Design the gripping surface of a track's drive wheel. The wheel pulls a smooth-backed rubber belt by friction alone, in dry soil and in wet clay.

The belt runs at 74 mm radius from the wheel's axis and wraps half a turn, with 160 N in each run. Your part sits on a plastic disc 20 mm thick, between two flat cheeks of 70 mm radius that close on it from both sides. The disc's rim may be routed to any outline outside 57 mm radius; inside that are its spokes.

Peak torque is 8.6 N·m and rated speed 160 rpm, in both directions. Friction must reach 0.4 dry and 0.25 in wet clay. The part must not creep round the disc, and it should be replaceable without glue. 50 a year; there's no money for a mould.

Friction does all the work, so the surface is natural rubber. With no mould, the ring is cut from 20 mm plate, which means one outline through the full thickness. The plate's thickness is the tyre's width and fills the space between the cheeks.

The tread is at 74 mm radius and the seat at 66, giving 8 mm of rubber. It stands 4 mm proud of the cheeks, so the belt touches rubber only.

Twelve round keys, about 9 mm wide, reach in to 60 mm radius and fit matching hollows in the disc. They carry the torque: 8.6 N·m at 64.5 mm is 133 N, or 11 N a key. The keys have practically no undercut; the closed ring holds the tyre on, and the cheeks hold it sideways. So it pushes on from the side without glue.

Twelve half-round grooves, 3 mm wide, cross the tread to let water out. Each lies over a key, where the rubber is thickest.

The model, in FreeCAD:

```python
"""Drive tyre."""

import math

import FreeCAD as App
import Part
from FreeCAD import Vector

WHEEL_R = 74
TYRE_W, TYRE_SEAT_R, TYRE_GROOVE = 20, 66, 3  # grooves across the tread let the water out
TYRE_KEYS, KEY_D, KEY_R = 12, 9, 64.5
KEY_FILLET = 1

ORIGIN, Z = Vector(0, 0, 0), Vector(0, 0, 1)
PITCH = 360 / TYRE_KEYS


def arc(a, b, c):
    return Part.Arc(a, b, c).toShape()


def flip(p):
    return Vector(p.x, -p.y, p.z)


def tyre_seat():
    # centre of the corner fillet, tangent to the seat circle and the key circle
    key = Vector(KEY_R, 0, 0)
    seat_r = TYRE_SEAT_R - KEY_FILLET
    key_r = KEY_D / 2 + KEY_FILLET
    x = (seat_r**2 + KEY_R**2 - key_r**2) / (2 * KEY_R)
    centre = Vector(x, math.sqrt(seat_r**2 - x**2), 0)

    to_seat = centre * (1 / seat_r)
    to_key = (key - centre) * (1 / key_r)
    bisector = to_seat + to_key
    on_seat = centre + to_seat * KEY_FILLET
    on_key = centre + to_key * KEY_FILLET
    middle = centre + bisector * (KEY_FILLET / bisector.Length)

    # one key and the seat arc up to the next one
    half = math.radians(PITCH / 2)
    seat_middle = Vector(TYRE_SEAT_R * math.cos(half), TYRE_SEAT_R * math.sin(half), 0)
    next_key = App.Rotation(Z, PITCH).multVec(flip(on_seat))
    segment = [
        arc(flip(on_seat), flip(middle), flip(on_key)),
        arc(flip(on_key), Vector(KEY_R - KEY_D / 2, 0, 0), on_key),
        arc(on_key, middle, on_seat),
        arc(on_seat, seat_middle, next_key),
    ]
    edges = [e.rotated(ORIGIN, Z, i * PITCH) for i in range(TYRE_KEYS) for e in segment]
    return Part.Face(Part.Wire(edges))


tyre = Part.makeCylinder(WHEEL_R, TYRE_W)
tyre = tyre.cut(tyre_seat().extrude(Vector(0, 0, TYRE_W)))
groove = Part.makeCylinder(TYRE_GROOVE / 2, TYRE_W, Vector(WHEEL_R, 0, 0))
tyre = tyre.cut([groove.rotated(ORIGIN, Z, i * PITCH) for i in range(TYRE_KEYS)])

result = tyre
Part.show(result)
```
